The cabinet's four corner posts are open at the top, and the roof needs something to be screwed to. Design the piece that closes a post and takes the roof's screw.

Take the post's outer corner as the datum. The post is folded from 3 mm steel, with one leg of 80 mm and the other of 108 or 142 mm. It ends at z 0, and the roof's underside lies at z 8. The roof's hole for an M8 x 12 screw is 40 mm from both outer faces. The roof sheet is 2 mm thick. A header begins 80 mm from the corner along the short leg. The load is the roof's weight and the screw's pull. One design should fit all four corners; that makes 120 a year.

A post of 3 mm sheet offers no thread and no flat top, so the cap has to supply both. I cut it from 8 mm S235 plate, which fills the height between post and roof exactly and can be welded to the post.

It is a square of 78 mm with the thread in its centre. Being symmetrical, it fits every corner whichever way it is turned. Centred 40 mm from both faces, it stays 1 mm inside the post's outside, which leaves a ledge for the weld, and 1 mm clear of the header. Along the long leg it ends at 79 mm, so the last 29 or 63 mm of the post stay open under the roof; the roof's turned-down rim covers them from outside.

The M8 thread goes right through. Eight millimetres give more than six turns, and the 12 mm screw passes the 2 mm roof and comes out 2 mm below. The corners are rounded to 5 mm. After laser cutting, the hole is drilled and tapped. The cap is powder-coated with the cabinet, with a plug in its thread, as powder there would jam the screw.

CAD program (OpenSCAD, mm):

```openscad
// Post cap, drawn from the middle of its underside: this lies on the post's end, 40 mm from both outer faces.

$fn = 96;

CAP_T = 8;
CAP_SIDE = 78;
CORNER_R = 5;
HOLE_D = 8;
eps = 0.01;

// A square with round corners, centred on the origin.
module plate(side, r) {
    offset(r)
        square(side - 2 * r, center = true);
}

module post_cap() {
    difference() {
        linear_extrude(CAP_T)
            plate(CAP_SIDE, CORNER_R);
        translate([0, 0, -eps])
            cylinder(d = HOLE_D, h = CAP_T + 2 * eps);
    }
}

post_cap();
```
